- Locates the foot of a battery pack on the thin sheet floor of a mobile robot.
- Datum: the pack's centre on the floor; x across the robot, y along it.
- Pack: 180 (x) × 80 (y) × 140 mm high, 2.9 kg, lowered in from above.
- Floor: 1.5 mm sheet that spans 322 mm across, with four M5 studs at x = ±108, y = ±16.
- A hold-down strap shares those studs. It stops the pack sideways and upward; this part must stop its foot fore and aft.
- Room: 73 mm ahead of the datum, and 51 behind it, where electronics begin.
- Shocks of 5 g: 142 N.
- Dry, inside a closed box. Mass matters.
- 40 a year.

The foot needs a stop in front and behind, and the thin floor needs help to carry the pack. A shallow channel laid across the robot does both: its 28 mm walls hold the pack, and act as ribs that lead its weight toward the box's sides.

It is 236 mm long, to reach past the studs, and 81 mm wide inside, which leaves the pack 1 mm. With walls it is 84 mm, inside the room behind.

In 1.5 mm 5052 it is stiff enough: even if the whole 142 N came on a wall's top edge, 26.5 mm above the bend, that is 3.8 N m over a 180 mm width, or about 56 MPa.

A 150 × 54 mm window in the base saves weight where the pack only rests. The walls' upper corners are rounded to 10 mm, to spare hands and leads. Laser and two bends make it.

CAD program (build123d, mm):

```python
"""Battery tray. A channel across the floor: its walls stop the pack's foot fore and aft, and lead its weight out to the box's sides."""

from build123d import *

LEFT, RIGHT = SIDES = (-1, 1)
CLEAR = {3: 3.4, 4: 4.5, 5: 5.5, 6: 6.6, 8: 8.4}  # clearance holes
THIN, THIN_R = 2, 2  # depth of the cuts through the base; inner bend radius
PAN_T = 1.5  # the tray's sheet
BATTERY = (180, 80, 140)
BATTERY_PLAY = 1
TRAY_X = 118
TRAY_H = 28
BATTERY_STUDS = [(s * 108, y) for s in SIDES for y in (-16, 16)]


def folded(corners, t, r):
    """Section of a bent sheet: one face runs through the corners, and the metal lies to its left."""
    points = [Vector(*c) for c in corners]
    ways = [(b - a).normalized() for a, b in zip(points, points[1:])]
    lefts = [Vector(-w.Y, w.X) for w in [ways[0], *ways, ways[-1]]]
    others = [p + (a + b) * (t / (1 + a.dot(b))) for p, a, b in zip(points, lefts, lefts[1:])]
    with BuildSketch() as section:
        Polygon(*points, *others[::-1], align=None)
        for k in range(1, len(points) - 1):
            outside = ways[k - 1].cross(ways[k]).Z > 0
            for corner, radius in ((points[k], r + t * outside), (others[k], r + t * (not outside))):
                fillet(section.vertices().sort_by_distance(corner)[0], radius)
    return section.sketch


half = (BATTERY[1] + BATTERY_PLAY) / 2 + PAN_T
corners = [(-half, TRAY_H), (-half, 0), (half, 0), (half, TRAY_H)]
with BuildPart() as tray:
    extrude(Plane.YZ * folded(corners, PAN_T, THIN_R), TRAY_X, both=True)
    fillet(tray.edges().filter_by(Axis.Y).group_by(Axis.Z)[-1], 10)
    with BuildSketch():
        RectangleRounded(BATTERY[0] - 30, BATTERY[1] - 26, 10)
        with Locations(*BATTERY_STUDS):
            Circle(CLEAR[5] / 2)
    extrude(amount=THIN, mode=Mode.SUBTRACT)

result = tray.part
```
